Design a housing that carries a small servo and covers a pair of gears on top of a robot.

Datum: middle of the axle, x left, y rearward, z up, in mm.
- Servo: no ears, 20.4 wide, 8.6 high, 19 deep. Its output points rearward at x 5.5, z 44, 4.7 from the case's left end. Case top at y -8.8. Three wires leave its underside at x 6, y -13 and must go down to a plug that, with its wires, stands to z 32 at x 10.5, y -27.5.
- Gears: behind the servo, on axes x ±5.5, z 44, within 21.4 x 13. Their teeth start at y -5.9; the right one's boss, 6.5 across, reaches forward to y -8.4.
- Bracket: flat face at y 1, with M2 screws at x ±5.5, z 33 and a 3 mm dowel, 3.8 proud, at x 0, z 33.
- The right flag's root, 6.2 wide on x -5.5, must stop when upright; the left one's must run free. Both pass z 50 to 52 between y 1.3 and 4.5.

The servo stalls at 0.18 N m and must be replaceable. Quantity: 200 a year.

Everything goes in from the rear, so all pockets open that way. The housing can be printed in PETG on its front face without support inside them.

The servo's pocket is 20.9 x 9.1 mm, which leaves 0.25 mm all round for a dab of hot-melt that lets go when warmed. The pocket's walls take the servo's torque. Behind it, a room of 21.6 x 14 mm clears the gears. A groove 5.6 mm wide lets the lead slide in with the servo and drop out below.

The underside rises towards the front and clears the plug and its wires.

A ridge 4.5 mm wide reaches back between the two flag roots. It is set 0.15 mm to the right, so it touches the right root when upright and clears the left one by 0.3 mm.

Two 3 mm holes take melted-in M2 inserts, because threads cut in PETG wear. The dowel's hole is 3.25 mm.

The part in CadQuery (millimetres):

```python
"""Servo housing."""

import cadquery as cq

SIDES = (1, -1)  # left, right
LEAD_IN = 0.3
BRACKET_FRONT_Y = 1
CHEEK_Y = 4.8
CROWN_Z, CROWN_X, CROWN_R = 52.5, 15.4, 8  # the flanks meet the top at CROWN_X
WAIST_X = 8.8
WAIST_Z = 26
SLOT_W = 21.6
SLOT_Z = 37
RIDGE_Z, RIDGE_PLAY = 50, 0.3  # the ridge between the flag roots; the upright right root is pressed against it, the left one stands clear
HOUSING_FRONT_Y, HOUSING_LOW_Z, CHIN_Y, CHIN_Z, BROW_Z, CHIN_R = -30, 28.5, -26.5, 35, 40.6, 6
PIVOT_X, PIVOT_Z = 5.5, 44
JOINT_Z = 33
JOINT_SCREW_X = 5.5
INSERT_D = 3
INSERT_HOLE_DEPTH = 5.5
PIN_D = 3
DOWEL_PLAY = 0.25
SERVO_L = 20.4
SERVO_W = 8.6
SERVO_H = 19
SERVO_AXIS = 4.7
SERVO_Y, SERVO_PLAY = -8.8, 0.25  # top of the case
HORN_BASE = 2.9
SERVO_LEAD_X, SERVO_LEAD_Y, LEAD_WAY_W, LEAD_WAY_H = 6, -13, 5.6, 3
RUN_PLAY = 0.4
END_PLAY = 0.3
SECTOR_ROOM_R = 4
SECTOR_FRONT_Y = SERVO_Y + HORN_BASE
SECTOR_REAR_Y = CHEEK_Y - END_PLAY
NECK_W = 6.2


def across(y, x=0, z=0):
    """A workplane square to y: its x and y are the datum's x and z, and it faces forward."""
    return cq.Workplane("XZ", origin=(x, y, z))


def rounded(width, height, radius):
    """A rectangle with rounded corners."""
    return cq.Sketch().rect(width, height).vertices().fillet(radius)


def flank_x(z):
    """Half the width of bracket and housing at height z, on the straight flank."""
    return WAIST_X + (CROWN_X - WAIST_X) * (z - WAIST_Z) / (CROWN_Z - WAIST_Z)


middle, room_floor = PIVOT_X + SERVO_AXIS - SERVO_L / 2, SECTOR_FRONT_Y - RUN_PLAY
low_x = flank_x(HOUSING_LOW_Z)

housing = (
    across(BRACKET_FRONT_Y)
    .polyline([(low_x, HOUSING_LOW_Z), (CROWN_X, CROWN_Z), (-CROWN_X, CROWN_Z), (-low_x, HOUSING_LOW_Z)])
    .close()
    .extrude(BRACKET_FRONT_Y - HOUSING_FRONT_Y)
    .edges("|Y and >Z")
    .fillet(CROWN_R)
)

side = (  # the underside rises to the front
    cq.Workplane("YZ")
    .polyline([
        (BRACKET_FRONT_Y, HOUSING_LOW_Z),
        (BRACKET_FRONT_Y, CROWN_Z + 1),
        (HOUSING_FRONT_Y, CROWN_Z + 1),
        (HOUSING_FRONT_Y, BROW_Z),
        (CHIN_Y, CHIN_Z),
    ])
    .close()
    .extrude(2 * CROWN_X, both=True)
    .edges("|X")
    .edges(cq.selectors.NearestToPointSelector((0, CHIN_Y, CHIN_Z)))
    .fillet(CHIN_R)
)
housing = housing.intersect(side)

room = (  # room for the gears
    across(BRACKET_FRONT_Y, z=PIVOT_Z)
    .placeSketch(rounded(SLOT_W, 2 * (PIVOT_Z - SLOT_Z), SECTOR_ROOM_R))
    .extrude(BRACKET_FRONT_Y - room_floor)
)
housing = housing.cut(room)

ridge = (  # the ridge itself
    cq.Workplane("XY", origin=(-RIDGE_PLAY / 2, (SECTOR_REAR_Y + room_floor) / 2, RIDGE_Z))
    .rect(2 * PIVOT_X - NECK_W - RIDGE_PLAY, SECTOR_REAR_Y - room_floor)
    .extrude(CROWN_Z - RIDGE_Z)
    .edges("|Z and >Y")
    .chamfer(2 * LEAD_IN)
)
housing = housing.union(ridge)

pocket = (  # the servo's pocket
    across(room_floor, middle, PIVOT_Z)
    .placeSketch(rounded(SERVO_L + 2 * SERVO_PLAY, SERVO_W + 2 * SERVO_PLAY, 1))
    .extrude(room_floor - SERVO_Y + SERVO_H)
)
lead_in = (  # its lead-in
    across(room_floor, middle, PIVOT_Z)
    .placeSketch(rounded(SERVO_L + 2 * (SERVO_PLAY + LEAD_IN), SERVO_W + 2 * (SERVO_PLAY + LEAD_IN), 1 + LEAD_IN))
    .extrude(2 * LEAD_IN, taper=45)
)
housing = housing.cut(pocket).cut(lead_in)

groove = (  # the lead slides in along this groove
    across(BRACKET_FRONT_Y, SERVO_LEAD_X, PIVOT_Z - SERVO_W / 2)
    .rect(LEAD_WAY_W, LEAD_WAY_H + 1)
    .extrude(BRACKET_FRONT_Y - SERVO_LEAD_Y)
)
drop = (  # and drops out here
    cq.Workplane("XY", origin=(SERVO_LEAD_X, SERVO_LEAD_Y, PIVOT_Z))
    .rect(LEAD_WAY_W, 2 * LEAD_WAY_H)
    .extrude(-CROWN_Z)
)
housing = housing.cut(groove).cut(drop)

inserts = (
    across(BRACKET_FRONT_Y)
    .pushPoints([(s * JOINT_SCREW_X, JOINT_Z) for s in SIDES])
    .circle(INSERT_D / 2)
    .extrude(INSERT_HOLE_DEPTH)
)
housing = housing.cut(inserts)

housing = (  # the dowel's hole
    housing.copyWorkplane(cq.Workplane("ZX", origin=(0, BRACKET_FRONT_Y, 0)))
    .pushPoints([(JOINT_Z, 0)])
    .cskHole(PIN_D + DOWEL_PLAY, PIN_D + DOWEL_PLAY + 2 * LEAD_IN, 90, INSERT_HOLE_DEPTH)
)

result = housing
```
